Each roller row of an omni wheel is split in the plane of its roller pins. You design the outer half; the same part must serve both sides of the wheel, 1,800 a year.

Datum: wheel axis and pin plane. Nine pins, 3 in diameter and 26 long, lie tangentially at radius 40.5, 40° apart, half sunk into each half. Each carries a roller 19 in diameter; its sleeve is 20.2 long. The wheel rolls on radius 50. The mating half has three tapered keys, 2.8 wide and 2 high, at radius 27, at 45°, 165° and 285°. All angles run anticlockwise from one spoke, seen from the half's outer side.

Six M4 screws on radius 23.5 clamp the wheel. On one side they show cap heads, 7 in diameter and 4 high, at 0°, 90°, 120°, 210°, 240° and 330°; on the other, nuts 7 across flats that nobody can hold, at 60°, 90°, 180°, 210°, 300° and 330°. A hub cap of 27.4 sits in the middle, on the half beneath. One roller may carry 120 N. Nothing may stand out beyond the rollers, 9.5 from the pin plane.

Nine spokes, pin seats and screw pockets in 1,800 pieces call for a mould. Glass-filled nylon carries the pins: each end sits 2.7 mm deep in a spoke, so 120 N presses with 60 / (2.7 × 3) = 7.4 MPa.

The half is 6 mm thick, well inside the rollers. Gaps of 20.6 mm leave the sleeves 0.4 mm of float. Spoke tips end about 2 mm inside the rolling circle. The seats are 3.05 mm wide, with coned ends that lead the pins in.

To serve both sides, twelve pockets, 30° apart, meet the screws at either side's angles, and each screw pocket takes head or nut. Its foot is a 6.9 mm hexagon that grips a nut by the corners, opened by a 7.2 mm circle that clears a cap head. M4 nuts may measure as little as 6.78 mm, though: such a nut can't turn, but it may drop out. So the wheel is screwed together on a pad, 55 mm across and 5 mm high, that backs the nuts. With a 1.3 mm floor, both stay below the surface. The 28 mm eye clears the cap. Pits at radius 27 receive the keys; with a ring groove they also thin the thick middle. The spokes' walls have 1° of draft.

CAD program (FreeCAD, mm):

```python
"""Wheel face. The outer half of a row, with the nut pockets."""

import FreeCAD as App
import Part
from FreeCAD import Vector
from math import atan2, cos, degrees, radians, sin, tan

M4_CLEAR = 4.5
WHEEL_D = 100
ROLLERS = 9
ROLLER_D = 19
PIN_SEAT_D = 3.05
PIN_SEAT_L = 26.8
PIN_SEAT_LEAD = 0.5
GAP_W, GAP_FLOOR, GAP_R = 20.6, 29.8, 3
SPOKE_TIP, SPOKE_R, HALF_T, DRAFT = 47.5, 1, 6, 1
RECESS_RIM, RECESS_DEPTH, RECESS_ROOT, PIP_R, PIP_D, PIP_DEPTH = 1.4, 1.6, 37, 43.3, 3.2, 0.15
DISC_D, DISC_STEP, EYE_BORE = 57, 0.4, 28
POCKET_R, POCKET_AF, POCKET_FLOOR, POCKETS = 23.5, (7.5, 7.3), 1.3, 6
GRIP_AF, GRIP_H, GRIP_LEAD, HEAD_ROOM = 6.9, 1.6, 0.8, 7.2  # the foot of each pocket grips an M4 nut by its corners, and clears a cap head
FACE_GROOVE, FACE_PITS, FACE_CORING = (15.8, 17.8), {20.3: 2.2, 27: 3}, 3.5  # pits: radius and diameter
PIT_ANGLE = 15
PIN_R = (WHEEL_D - ROLLER_D) / 2
STEP = 360 / ROLLERS
X, Z = Vector(1, 0, 0), Vector(0, 0, 1)


def polar(shape, radius, count, start=0):
    """Copies of a shape around z, each turned to face outward."""
    moved = shape.translated(Vector(radius, 0, 0))
    return [moved.rotated(Vector(), Z, start + k * 360 / count) for k in range(count)]


def turned(*points):
    """A half section (radius, z), revolved about z."""
    corners = [Vector(r, 0, z) for r, z in points]
    return Part.Face(Part.makePolygon(corners + corners[:1])).revolve(Vector(), Z, 360)


def hexagon(across_flats, rotation, z):
    radius = across_flats / 2 / cos(radians(30))
    corners = [Vector(radius * cos(radians(rotation + 60 * k)), radius * sin(radians(rotation + 60 * k)), z) for k in range(6)]
    return Part.makePolygon(corners + corners[:1])


def wide(r, inset):
    """Half the width of a spoke at radius r, with its sides moved in."""
    return r * tan(radians(STEP / 2)) - (GAP_W / 2 + inset) / cos(radians(STEP / 2))


def plan(inset, z):
    """The outline of the spokes at height z, moved in by the inset."""
    def at(angle, x, y):
        c, s = cos(radians(angle)), sin(radians(angle))
        return Vector(x * c - y * s, x * s + y * c, z)

    tip_x, tip_y, tip_r = SPOKE_TIP - SPOKE_R, wide(SPOKE_TIP - SPOKE_R, SPOKE_R), SPOKE_R - inset
    gap_x, gap_y, gap_r = GAP_FLOOR + GAP_R, GAP_W / 2 - GAP_R, GAP_R + inset
    turn = radians(90 + STEP / 2)
    end_x, end_y = tip_x + tip_r * cos(turn), tip_y + tip_r * sin(turn)
    mid_x, mid_y = tip_x + tip_r * cos(turn / 2), tip_y + tip_r * sin(turn / 2)
    diagonal = gap_r * cos(radians(45))
    edges = []
    for k in range(ROLLERS):
        spoke, gap, following = k * STEP, (k + 0.5) * STEP, (k + 1) * STEP
        p = [
            at(spoke, tip_x + tip_r, -tip_y),
            at(spoke, tip_x + tip_r, tip_y),
            at(spoke, end_x, end_y),
            at(gap, gap_x, -gap_y - gap_r),
            at(gap, gap_x - gap_r, -gap_y),
            at(gap, gap_x - gap_r, gap_y),
            at(gap, gap_x, gap_y + gap_r),
            at(following, end_x, -end_y),
            at(following, tip_x + tip_r, -tip_y),
        ]
        edges += [
            Part.LineSegment(p[0], p[1]).toShape(),
            Part.Arc(p[1], at(spoke, mid_x, mid_y), p[2]).toShape(),
            Part.LineSegment(p[2], p[3]).toShape(),
            Part.Arc(p[3], at(gap, gap_x - diagonal, -gap_y - diagonal), p[4]).toShape(),
            Part.LineSegment(p[4], p[5]).toShape(),
            Part.Arc(p[5], at(gap, gap_x - diagonal, gap_y + diagonal), p[6]).toShape(),
            Part.LineSegment(p[6], p[7]).toShape(),
            Part.Arc(p[7], at(following, mid_x, -mid_y), p[8]).toShape(),
        ]
    return Part.Wire(edges)


def spoke_recess():
    """The sunk face of the spoke on +x, below z = 0. It narrows downward to a rounded floor."""
    corner_r, angle, floor_r = 0.8, 10, 0.4
    # the wall's section, outward from the centre of a corner
    foot = corner_r - RECESS_DEPTH * tan(radians(angle))
    centre = Vector(foot - floor_r * tan(radians(45 - angle / 2)), 0, floor_r - RECESS_DEPTH)

    def on_round(a):
        return centre + Vector(floor_r * cos(radians(a)), 0, floor_r * sin(radians(a)))

    wall_end, floor_end = on_round(-angle), on_round(-90)
    section = Part.Face(Part.Wire([
        Part.LineSegment(Vector(0, 0, 0), Vector(corner_r, 0, 0)).toShape(),
        Part.LineSegment(Vector(corner_r, 0, 0), wall_end).toShape(),
        Part.Arc(wall_end, on_round(-45 - angle / 2), floor_end).toShape(),
        Part.LineSegment(floor_end, Vector(0, 0, -RECESS_DEPTH)).toShape(),
        Part.LineSegment(Vector(0, 0, -RECESS_DEPTH), Vector(0, 0, 0)).toShape(),
    ]))

    # the section runs along each side and turns about each corner
    root, tip = RECESS_ROOT + corner_r, SPOKE_TIP - RECESS_RIM - corner_r
    root_w, tip_w = wide(root, RECESS_RIM + corner_r), wide(tip, RECESS_RIM + corner_r)
    corners = [Vector(root, -root_w, 0), Vector(tip, -tip_w, 0), Vector(tip, tip_w, 0), Vector(root, root_w, 0)]
    core = Part.Face(Part.makePolygon(corners + corners[:1])).extrude(Vector(0, 0, -RECESS_DEPTH))
    rim = []
    for k in range(4):
        start, end, after = corners[k], corners[(k + 1) % 4], corners[(k + 2) % 4]
        side = end - start
        turn = degrees(side.getAngle(after - end))
        facing = section.rotated(Vector(), Z, degrees(atan2(side.y, side.x)) - 90)
        rim.append(facing.translated(start).extrude(side))
        rim.append(facing.translated(end).revolve(end, Z, turn))
    return core.multiFuse(rim).removeSplitter()


def wheel_blank():
    """Half a row: nine wedge spokes with sunk faces, standing on the plane of the pins. One spoke lies on +x."""
    chamfer = 0.4
    lean = tan(radians(DRAFT))
    shoulder = HALF_T - chamfer * cos(radians(DRAFT))
    blank = Part.makeLoft([plan(0, 0), plan(shoulder * lean, shoulder), plan(HALF_T * lean + chamfer, HALF_T)], True, True)
    blank = blank.cut(polar(spoke_recess().translated(Vector(0, 0, HALF_T)), 0, ROLLERS))
    depth = RECESS_DEPTH + PIP_DEPTH
    pip = Part.makeCylinder(PIP_D / 2, depth, Vector(0, 0, HALF_T - depth))
    return blank.cut(polar(pip, PIP_R, ROLLERS))


def pin_seats():
    """Their coned ends lead a pin in as it is laid."""
    r, half = PIN_SEAT_D / 2, PIN_SEAT_L / 2
    seat = turned((0, -half - PIN_SEAT_LEAD), (r - PIN_SEAT_LEAD, -half - PIN_SEAT_LEAD), (r, -half), (r, half), (r - PIN_SEAT_LEAD, half + PIN_SEAT_LEAD), (0, half + PIN_SEAT_LEAD))
    return polar(seat.rotated(Vector(), X, 90), PIN_R, ROLLERS, STEP / 2)


def drafted_hole(diameter, depth):
    """A cored hole that opens upward."""
    return Part.makeCone(diameter / 2, diameter / 2 + depth * tan(radians(DRAFT / 2)), depth)


def nut_pocket(across, rotation):
    """A hexagon that narrows to a press fit at its foot."""
    pocket = Part.makeLoft([
        hexagon(GRIP_AF, rotation, 0),
        hexagon(GRIP_AF, rotation, GRIP_H),
        hexagon(across, rotation, GRIP_H + GRIP_LEAD),
        hexagon(across + (HALF_T - GRIP_H - GRIP_LEAD) * tan(radians(DRAFT)), rotation, HALF_T),
    ], True, True)
    return pocket.fuse(Part.makeCylinder(HEAD_ROOM / 2, GRIP_H + GRIP_LEAD)).removeSplitter()


lean = tan(radians(DRAFT))
face = wheel_blank()
face = face.cut(Part.makeCone(DISC_D / 2 - DISC_STEP, DISC_D / 2, DISC_STEP, Vector(0, 0, HALF_T - DISC_STEP)))
face = face.cut(drafted_hole(EYE_BORE, HALF_T))
for k, across in enumerate(POCKET_AF):
    pocket = nut_pocket(across, 30 - 30 * k).translated(Vector(0, 0, POCKET_FLOOR))
    face = face.cut(polar(drafted_hole(M4_CLEAR, HALF_T), POCKET_R, POCKETS, 30 * k))
    face = face.cut(polar(pocket, POCKET_R, POCKETS, 30 * k))
inner, outer = FACE_GROOVE
face = face.cut(turned((inner, 0), (outer, 0), (outer - FACE_CORING * lean, FACE_CORING), (inner + FACE_CORING * lean, FACE_CORING)))
for radius, pit in FACE_PITS.items():
    face = face.cut(polar(Part.makeCone(pit / 2, pit / 2 - FACE_CORING * lean, FACE_CORING), radius, 2 * POCKETS, PIT_ANGLE))
face = face.cut(pin_seats())

result = face
Part.show(result)
```
